Some X-ray rooms bring their cables to the ceiling crane in a cable chain. We need a bracket on the front end of the crane's cable box for the chain's last link.

The box is 160 mm wide and 134 high. A flat, upright wall closes its end; it is 156 wide and 126 high, and starts 4 above the box's underside. It has two M4 nuts, 27 mm to each side of its middle and 110 above the box's underside. Chain makes differ, so the fitter drills the link's holes on site: give him a flat face at least 20 wide and 100 high, with 15 mm or more free behind it for nuts. The load is the end of a light chain that moves slowly. It hangs indoors, in view, and is wiped now and then. We build 400 a year.

The fitter needs a face that stands off the wall, and the wall offers two screws side by side. A hat section answers both: a flange at each side for a screw, and a crown between them.

I cut it from 2 mm 5052 aluminium, which folds at a 2 mm inside radius without cracking, and fold it four times. No weld or tool is needed, and powder coating suits a piece in view. The crown is 32 wide outside and keeps 24 flat between its bends. It stands 20 clear of the wall, so a nut and a screw end fit behind it.

The flanges make the bracket 70 wide. Each has a 4.5 mm hole, 8 from its edge, where the screw's head stays clear of the bend. The section is 108 long, from 42 to 150 above the box's underside. Both ends stay open, so a spanner reaches in behind the crown.

CAD program (FreeCAD, mm):

```python
"""Chain bracket. Hat section on the box's front, where a room with a cable chain fastens it."""

import FreeCAD as App
import Part
from FreeCAD import Vector

NY = Vector(0, -1, 0)
CLEARANCE = {3: 3.4, 4: 4.5, 5: 5.5, 6: 6.6, 8: 9, 10: 11}  # ISO 273, medium
BOX_H = 134
BOX_T = 2
CHAIN_BRACKET_SCREWS = [(-27, 110), (27, 110)]


def upright_edges(shape, corners):
    """The edges along z that stand on the corners (x, y)."""
    return [
        e for e in shape.Edges
        if any(all(abs(v.X - x) < 1e-4 and abs(v.Y - y) < 1e-4 for v in e.Vertexes) for x, y in corners)
    ]


# The two faces of the folded sheet
near = [(35, 0), (14, 0), (14, -20), (-14, -20), (-14, 0), (-35, 0)]
far = [
    (-35, -BOX_T),
    (-14 - BOX_T, -BOX_T),
    (-14 - BOX_T, -20 - BOX_T),
    (14 + BOX_T, -20 - BOX_T),
    (14 + BOX_T, -BOX_T),
    (35, -BOX_T),
]
points = [Vector(x, y, 42) for x, y in near + far]
section = Part.Face(Part.makePolygon(points + points[:1]))
bracket = section.extrude(Vector(0, 0, BOX_H - 26))

# Bends, with the sheet's thickness as inside radius
inside = [near[2], near[3], far[1], far[4]]
outside = [near[1], near[4], far[2], far[3]]
bracket = bracket.makeFillet(BOX_T, upright_edges(bracket, inside))
bracket = bracket.makeFillet(2 * BOX_T, upright_edges(bracket, outside))

# Clearance holes for M4 screws
for x, z in CHAIN_BRACKET_SCREWS:
    bracket = bracket.cut(Part.makeCylinder(CLEARANCE[4] / 2, BOX_T, Vector(x, 0, z), NY))

result = bracket
Part.show(result)
```
